Each slide rail of a rack server has a sprung pawl that locks the chassis when it is pushed home. The chassis needs a fixed face for the pawl on each side.

Requirements, in mm, with x outward from the side wall, y back from the chassis front and z up from its underside:

- The pawl's rear face is at y = 91. It bears between x = 3 and x = 7 and is 12 high, centred at z = 29.
- Wall holes of 3.1 diameter are at z = 29, y = 101 and 113.
- The slide leaves 8 of room beside the wall. A stud head begins at y = 128.
- Somebody may pull the locked chassis forward with 150 N on one side, all of it on one pawl.
- 4,000 a year, half for each side.

A small angle does this: one leg flat on the wall, one flange standing out just behind the pawl. It is laser-cut and bent from 1.2 mm galvanised steel.

The flange reaches 7.5 mm from the wall, past the pawl's 7 mm but inside the slide's 8 mm. Its front face at y = 91.4 leaves the pawl 0.4 mm to drop in. The leg runs back to y = 119 over both rivets and stays clear of the stud.

Height sets the strength. The part is 18 mm high, and 14.9 mm remain beside the front rivet hole. There, 150 N acting 5 mm from the wall gives 150 x 4.4 / (14.9 x 1.2² / 6) = 185 MPa. The steel's tensile strength is at least 270 MPa, but its yield is not guaranteed, so a pull test should confirm it.

The part is symmetrical about its mid-height, so the same piece turned over serves the other side.

The model, in FreeCAD:

```python
"""Rail catch. The origin is on the side wall's outer face, at the brief's y = 92 and z = 29."""

import FreeCAD as App
import Part
from FreeCAD import Vector

TUB_T = 1.2
RIVET_HOLE = 3.1
CATCH_Y, CATCH_Z = 92, 29
CATCH_RIVETS = [(CATCH_Y + dy, CATCH_Z) for dy in (9, 21)]


def nearest_edge(shape, point):
    return min(shape.Edges, key=lambda e: e.CenterOfMass.distanceToPoint(point))


profile = Part.makePolygon([
    Vector(0, 27, -9),
    Vector(0, -TUB_T / 2, -9),
    Vector(7.5, -TUB_T / 2, -9),
    Vector(7.5, TUB_T / 2, -9),
    Vector(TUB_T, TUB_T / 2, -9),
    Vector(TUB_T, 27, -9),
    Vector(0, 27, -9),
])
catch = Part.Face(profile).extrude(Vector(0, 0, 18))
catch = catch.makeFillet(2 * TUB_T, [nearest_edge(catch, Vector(0, -TUB_T / 2, 0))])
catch = catch.makeFillet(TUB_T, [nearest_edge(catch, Vector(TUB_T, TUB_T / 2, 0))])

rivet_holes = [
    Part.makeCylinder(RIVET_HOLE / 2, TUB_T, Vector(0, y - CATCH_Y, 0), Vector(1, 0, 0))
    for y, z in CATCH_RIVETS
]

result = catch.cut(rivet_holes)
Part.show(result)
```
